- Carries a zoom camera inside a gimbal's ball and ties the ball's two sides and front together.
- Datum: the ball's centre; x across, y backward, z up. All must stay within 53.2 mm of it.
- Camera: 150 g, underside at z = -24, M2 threads at (±9, ±9). It must shift by 2 mm fore and aft, to balance the ball.
- Side frames: inner faces at x = ±28, with M2 screws at y = ±10 and 2 mm dowels at y = ±5, all at z = -26.25.
- Front shell: inner face at y = -41, with M2 screws at x = ±8, z = -26.25.
- A sensor board hangs below on two M2 screws at (±9.5, -27).
- Loads: 17 N from the camera in a hard landing; 0.1 N m from one side to the other. The bearings outside both frames must stay in line.
- 100 a year.

One flat plate under the camera can reach all three neighbours. It is milled from 6061, 4.5 mm thick, so that the M2 threads in its edges keep 1.25 mm of metal above and below.

Between the side frames it is 56 mm wide and 27 mm long. Carried forward at that width, its corners would lie 57 mm from the centre, outside the ball. Only a nose 28 mm wide runs on to y = -41; its corners lie at 52 mm.

Dowels set the two frames in line, and the screws only clamp. The dowels' 2.02 mm holes are reamed in the same jig that places the threads, so both edges agree.

The camera's screws run in four slots, 2.2 mm wide, that allow 2 mm either way. For 150 g that corrects 0.003 N m. Three windows take weight out, and two M2 threads in the nose hold the sensor board.

The part in build123d (millimetres):

```python
"""Cradle. The camera slides in its slots until the ball balances. Here z = 0 is the plate's top, 24 mm below the ball's centre."""

from build123d import *

PITCH = {2: 0.4, 2.5: 0.45, 3: 0.5, 4: 0.7, 5: 0.8}
CLEAR = {2: 2.2, 2.5: 2.7, 3: 3.2, 4: 4.3}
SEAT_PLAY = 0.02  # round a dowel or bearing that is set in retaining compound
DRIVE_L = 27.5
GIMBAL_W = 123
BOSS_COVER_T = 3
BALL_FACE = 45.3
BALL_FACE_T = 4.3
FRAME_T = 3
CAMERA = (44, 48, -22, 40)  # width, height, front, back
CRADLE_T = 4.5
CRADLE_THREAD = 5.5
CRADLE_NOSE_W = 28
CRADLE_SCREW_Y = 10
CRADLE_PIN, CRADLE_PIN_Y = (2, 5), 5
CRADLE_FRONT_X = 8
CAMERA_SCREWS = (9, 9)
IMU_Y = -27
IMU_SCREW_X = 9.5
DOWN = (Align.CENTER, Align.CENTER, Align.MAX)
CUT = Mode.SUBTRACT


def corners(x, y):
    return [(x, y), (-x, y), (-x, -y), (x, -y)]


def facing(point, direction):
    return Plane(point, z_dir=direction).location


def drill(places, diameter, depth):
    """Holes that run down from each place."""
    with Locations(*places):
        Cylinder(diameter / 2, depth, align=DOWN, mode=CUT)


def tap(places, size, depth):
    """Blind threads, each with its core hole three pitches deeper."""
    drill(places, size, depth)
    drill(places, size - PITCH[size], depth + 3 * PITCH[size])


PITCH_BACK_X = GIMBAL_W / 2 - BOSS_COVER_T
FRAME_X = PITCH_BACK_X - DRIVE_L
CRADLE_Z = -CAMERA[1] / 2
CRADLE_SCREW_Z = CRADLE_Z - CRADLE_T / 2
CRADLE_W = 2 * (FRAME_X - FRAME_T)
CRADLE_FRONT = BALL_FACE_T - BALL_FACE
FRONT_HOLES = [(-CRADLE_FRONT_X, CRADLE_SCREW_Z), (CRADLE_FRONT_X, CRADLE_SCREW_Z)]
IMU_HOLES = [(-IMU_SCREW_X, 0), (IMU_SCREW_X, 0)]
CRADLE_HOLES = [facing((x, y, -CRADLE_T / 2), (x, 0, 0)) for x, y in corners(CRADLE_W / 2, CRADLE_SCREW_Y)]
CRADLE_HOLES += [facing((x, CRADLE_FRONT, -CRADLE_T / 2), (0, -1, 0)) for x, _ in FRONT_HOLES]
CRADLE_PIN_HOLES = [facing((x, y, -CRADLE_T / 2), (x, 0, 0)) for x, y in corners(CRADLE_W / 2, CRADLE_PIN_Y)]

with BuildPart() as cradle:
    with BuildSketch() as outline:
        Rectangle(CRADLE_W, 2 * CRADLE_SCREW_Y + 7)
        Rectangle(CRADLE_NOSE_W, -CRADLE_FRONT, align=(Align.CENTER, Align.MAX))
        fillet(outline.vertices().filter_by(lambda v: abs(v.X) < CRADLE_NOSE_W / 2 + 1 and v.Y > CRADLE_FRONT + 1), 4)
        with Locations(*corners(*CAMERA_SCREWS)):
            SlotCenterToCenter(4, CLEAR[2], rotation=90, mode=CUT)
        with Locations((0, -13)):
            RectangleRounded(11, 44, 3, mode=CUT)
        with GridLocations(40, 0, 2, 1):
            RectangleRounded(11, 13, 3, mode=CUT)
    extrude(amount=-CRADLE_T)
    drill([(x, IMU_Y) for x, _ in IMU_HOLES], 2, CRADLE_T)
    tap(CRADLE_HOLES, 2, CRADLE_THREAD)
    drill(CRADLE_PIN_HOLES, CRADLE_PIN[0] + SEAT_PLAY, CRADLE_PIN[1])

result = cradle.part
```
